- We need the back wall of a floor-cleaning robot, 250 a year, fitted from behind after the insides are in.
- Datum: x from the middle plane to the robot's left, y rearward of the wheel axle, z above the floor.
- Frame: two uprights at x = ±200, rear faces at y = 190, with vertical nut slots. A handle bar above has its underside at z = 795, y = 265; screws reach it from below at x = ±150, and draw up two hangers that are bonded inside this wall's slope.
- Side panels begin at x = ±234.5; the top cover's lower edge is z = 796.
- Shelf and fan deck stick out rearward: 340 mm wide, z = 175 to 537. The base plate reaches y = 312.
- Two mop arms, 8 mm thick at x = ±57.8, pass through; their ends reach z = 100.
- A door hangs on the left upright, with hinge screws at x = 224, z = 193, 237, 343 and 387.
- Side-panel screws at x = ±200, z = 290 and 620, must stay reachable.
- Blower air, 20 l/s, leaves above z = 600.
- Two M18 sensors; a key switch for a 22.3 mm notched hole.
- Leaning load 110 N.

One drafted shell joins wall, skirt and the slope under the handle, so I form it in 3 mm ABS and rout and drill the rest.

The main wall stands at y = 221. That leaves 28 mm to the uprights for bosses, and eight M4 holes put the load into the frame. Near the floor a skirt bulges to y = 325 to enclose the base plate. The top slopes out under the handle bar, where two 11 mm holes admit the screws from below.

The opening is 370 x 380 mm and clears shelf and fan deck by 15 mm a side. The mop arms get 14 mm slots, open at the hem and reaching z = 106, so that the cover slides on over the arms' ends.

Four vents of 120 x 8 mm give about 3,800 mm², or 5.3 m/s at 20 l/s. Four more 11 mm holes let a driver reach the side panels' screws with the cover on. Sides end at x = ±233, for 1.5 mm seams.

CAD program (OpenSCAD, mm):

```openscad
// Rear cover.

$fn = 96;

SIDES = [1, -1];

WALL = 3;  // of every cover
SEAM = 1.5;
DRAFT = 5;
HEM_Z = 22;  // lower edge of the covers
RIM_X = 234.5;
HANDLE_Y = 342;
HANDLE_R = 520;
HANDLE_Z = 796;
// rear wall
NECK_Y = 194;
NECK_Z = 730;
WAIST_Z = 600;
BACK_Y = 221;
SENSOR_HOLE = 18.5;
// rear skirt
SKIRT_X = 225;
SKIRT_Y = 325;
SKIRT_Z = 146;
// opening behind the door
HATCH_X = 185;
HATCH_Z = [168, 548];
VENT_Z = [612, 630, 648, 666];
VENT_L = 120;
VENT_W = 8;
REAR_SENSORS = both([[112, 102]]);  // range sensors in the skirt
KEY_AT = [115, 48];  // key switch, up the sloping rear wall
CONTROL_HOLE = 22.3;
// IEC 60947-5-1: the notch, 24.1 over the hole, keeps the key switch from turning
CONTROL_NOTCH = 3.2;
NOTCH_AT = [0, 11.35];
// screws that tie the rear cover's top to the handle bar; they and the side panels' screws go in through such holes
HANGER_X = 150;
ACCESS_HOLE = 11;
HINGE_AT = [222, 232];
HINGE_Z = [215, 365];
HINGE_PITCH = 22;
POST_X = 200;
REAR_BRACKETS = [290, 620];
// as seen from behind; the hinge's top and bottom screws stand opposite the last two
BACK_BOSSES = concat(both([[POST_X, 560]]), [[POST_X, 387], [POST_X, 193]]);
LUG_X = 46;
LUG_W = 12;
// inner face and thickness of the mop arms
LINK_X = LUG_X + LUG_W / 2 + 1.8;
LINK_T = 8;
BAR_Y = 265;

NECK_LEAN = atan2(BACK_Y - NECK_Y, NECK_Z - WAIST_Z);
POST_SCREWS = [for (z = HINGE_Z, side = SIDES) [-HINGE_AT[0] - 2, z + side * HINGE_PITCH]];
BACK_SCREWS = concat(BACK_BOSSES, [for (p = POST_SCREWS) [-POST_X, p[1]]]);
HANGERS = both([[HANGER_X, BAR_Y]]);
PANEL_SCREWS = both([for (z = REAR_BRACKETS) [POST_X, z]]);

// Each point, and its mirror image in x.
function both(points) = [for (p = points, side = SIDES) [side * p[0], p[1]]];

// Bores at (x, y): so deep below z = 0, or right through.
module holes(places, d, depth = 0) {
    for (p = places)
        translate([p[0], p[1], depth > 0 ? -depth : -1000])
            cylinder(d = d, h = depth > 0 ? depth : 2000);
}

// Faces the rear; its x is the robot's -x, its y the height.
module rear_plane(y) {
    translate([0, y, 0]) rotate([90, 0, 180]) children();
}

// The sloping part of the rear wall, from the waist up.
module controls_plane() {
    translate([0, BACK_Y, WAIST_Z]) rotate([90 - NECK_LEAN, 0, 180]) children();
}

module control_hole(at) {
    translate([0, 0, 2]) {
        holes([at], CONTROL_HOLE, 10);
        holes([at + NOTCH_AT], CONTROL_NOTCH, 10);
    }
}

module slot(length, width) {
    hull()
        for (side = SIDES)
            translate([side * (length - width) / 2, 0]) circle(d = width);
}

// A drafted bulge from the rear wall out to y, with its outer edge rounded.
module bulge(half, z0, z1, y, w) {
    sunk = 10;
    corner = 38;
    round_r = 20 - w;
    round_z = y - w - BACK_Y - round_r;
    round_x = corner - w - round_z * tan(DRAFT) - round_r / cos(DRAFT);
    steps = 20;
    rear_plane(BACK_Y)
        hull()
            for (x = [corner - half, half - corner], z = [z0 + corner, z1 - corner])
                translate([x, z, 0])
                    rotate_extrude()
                        polygon(concat(
                            [[0, -sunk], [corner - w + sunk * tan(DRAFT), -sunk]],
                            [for (i = [0:steps])
                                let (a = DRAFT + (90 - DRAFT) * i / steps)
                                [round_x + round_r * cos(a), round_z + round_r * sin(a)]],
                            [[0, round_z + round_r]]
                        ));
}

// The flared top, round the axis of the handle.
module hood(w) {
    translate([0, HANDLE_Y - HANDLE_R, 0])
        rotate_extrude($fn = 480)
            intersection() {
                offset(delta = -w)
                    polygon([
                        [-50, 665],
                        [368, 665],
                        [HANDLE_R - 2 + 20 / tan(40), HANDLE_Z + 20],
                        [-50, HANDLE_Z + 20]
                    ]);
                translate([0, 600]) square([600, 300]);
            }
}

module rear_wall(w) {
    waist_r = 290;
    steps = 16;
    rotate([90, 0, 90])
        linear_extrude(height = 2 * (RIM_X + 20 + w), center = true)
            offset(delta = -w)
                polygon(concat(
                    [[100, -30], [BACK_Y, -30]],
                    [for (i = [0:steps])
                        let (a = NECK_LEAN * i / steps)
                        [BACK_Y - waist_r + waist_r * cos(a),
                         WAIST_Z - waist_r * tan(NECK_LEAN / 2) + waist_r * sin(a)]],
                    [[NECK_Y, NECK_Z], [NECK_Y, HANDLE_Z + 10], [100, HANDLE_Z + 10]]
                ));
}

module rear_form(w) {
    hood(w);
    rear_wall(w);
    bulge(SKIRT_X, -50, SKIRT_Z, SKIRT_Y, w);
}

// Hatch, vents and the slots of the mop arms.
module rear_openings() {
    translate([0, (HATCH_Z[0] + HATCH_Z[1]) / 2])
        offset(r = 10)
            square([2 * HATCH_X - 20, HATCH_Z[1] - HATCH_Z[0] - 20], center = true);
    for (z = VENT_Z)
        translate([0, z]) slot(VENT_L, VENT_W);
    for (p = both([[LINK_X + LINK_T / 2, 56]]))
        translate(p) rotate(90) slot(100, 14);
}

difference() {
    intersection() {
        difference() {
            rear_form(0);
            rear_form(WALL);
        }
        translate([SEAM - RIM_X, NECK_Y - 10, HEM_Z])
            cube([2 * (RIM_X - SEAM), 400 - (NECK_Y - 10), HANDLE_Z - SEAM - HEM_Z]);
    }
    rear_plane(0) {
        linear_extrude(height = 400) rear_openings();
        holes(BACK_SCREWS, 4.5);
        holes(POST_SCREWS, 3.4);
        holes(REAR_SENSORS, SENSOR_HOLE);
        holes(PANEL_SCREWS, ACCESS_HOLE);
    }
    controls_plane() control_hole(KEY_AT);
    translate([0, 0, HANDLE_Z]) holes(HANGERS, ACCESS_HOLE, HANDLE_Z - NECK_Z);
}
```
